We need 120 a year of the piece that links a short air cylinder to the underside of a welding gun's transformer, so that the cylinder can rock the gun by 1.1 degrees each way. Measured from the point midway between two M10 threads in the transformer's flat underside, the threads lie 50.8 mm to each side, and the cylinder's 12 mm pin lies crosswise 60 mm forward and 11 mm down; the pin passes through a 20 mm wide rod eye on the middle plane and has clips 40.2 mm apart. The cylinder pulls down with up to 2.7 kN and pushes up with up to 3.0 kN, and there is free room for 68 mm to each side and 30 mm down, but only 25 mm down around the rod eye, where the cylinder's 25 mm thick rod begins.

The pin sits 60 mm ahead of the screws, so a downward pull tries to prise the piece off. A heel reaching 25 mm behind the screws answers that: 2,700 × 85 / 25 = 9.2 kN, or 4.6 kN on each M10 screw.

It is profiled from 22 mm aluminium 6061-T6 plate, 128 mm wide at the screws and narrowing to 40 mm at the lugs, which fit between the pin's clips. At the screw line the moment is 2,700 × 0.060 = 162 N m, about 21 MPa in the section left by the counterbores. The screw heads sink 11 mm.

A 20.4 mm slot gives the rod eye 0.2 mm each side. Its rounded root avoids a sharp corner. The 12 mm hole runs at mid-thickness, and is reamed through both lugs in one pass so that they line up.

The part in CadQuery (millimetres):

```python
"""Equalizer fork. Hangs under the transformer; origin between its screws, in the face that bears on the case, and z points down."""

from math import acos, atan2, cos, hypot, sin
import cadquery as cq

CLEAR = {3: 3.4, 4: 4.5, 5: 5.5, 6: 6.6, 8: 9, 10: 11}
COUNTERBORE = {8: (14, 9), 10: (18, 11)}
LEAD_IN = 0.5
TRUNNION = (-219, 174)
CASE_H = 127
CASE_Z = TRUNNION[1]
TOP_PITCH = 101.6
REAR_BOLT_X = -409
SADDLE = (-349, 28)
EQUALIZER_H = 46
EQUALIZER_OUT = 11.5
EYE_PIN_Z = 14
EYE_Z = SADDLE[1] + EQUALIZER_H + EQUALIZER_OUT
EQUALIZER_PIN = (SADDLE[0], EYE_Z + EYE_PIN_Z)
FORK_T, FORK_HEEL, FORK_W = 22, 25, 128
LINK_W = 20
CLEVIS_PIN_D = 12
CLEVIS = (40, 26)


def outline(corners, plane="XY"):
    """Straight edges tangent to circles (x, y, r), anticlockwise; r < 0 is a hollow corner, r = 0 a sharp one."""
    edges = []
    for (x0, y0, r0), (x1, y1, r1) in zip(corners, corners[1:] + corners[:1]):
        normal = atan2(y1 - y0, x1 - x0) - acos((r0 - r1) / hypot(x1 - x0, y1 - y0))
        edges.append([(x + r * cos(normal), y + r * sin(normal)) for x, y, r in ((x0, y0, r0), (x1, y1, r1))])
    sketch = cq.Workplane(plane).moveTo(*edges[0][0])
    for (_, end), (following, _), corner in zip(edges, edges[1:] + edges[:1], corners[1:] + corners[:1]):
        sketch = sketch.lineTo(*end)
        if corner[2]:
            sketch = sketch.tangentArcPoint(following, relative=False)
    return sketch.close()


def seat(body, point, out, d, depth):
    """A reamed or bored hole with a lead-in."""
    face = cq.Workplane(cq.Plane(origin=point, xDir=(1, 0, 0), normal=out))
    return body.copyWorkplane(face).pushPoints([(0, 0)]).cskHole(d, d + 2 * LEAD_IN, 90, depth=depth)


pin, width, gap = EQUALIZER_PIN[0] - REAR_BOLT_X, CLEVIS[0] / 2, (LINK_W + 0.4) / 2
half = [(8 - FORK_HEEL, 8 - FORK_W / 2, 8), (6, 8 - FORK_W / 2, 8), (pin - 12, -width - 10, -10), (pin + FORK_T / 2, -width, 0), (pin + FORK_T / 2, -gap, 0), (pin - 11, 4.5 - gap, -4.5)]
part = (
    outline(half + [(x, -y, r) for x, y, r in half[::-1]])
    .extrude(FORK_T)
    .copyWorkplane(cq.Workplane("XY", origin=(0, 0, FORK_T)))
    .pushPoints([(0, s * TOP_PITCH / 2) for s in (-1, 1)])
    .cboreHole(CLEAR[10], *COUNTERBORE[10])
)
for s in (-1, 1):
    part = seat(part, (pin, s * width, CASE_Z - CASE_H / 2 - EQUALIZER_PIN[1]), (0, s, 0), CLEVIS_PIN_D, width)

result = part
```
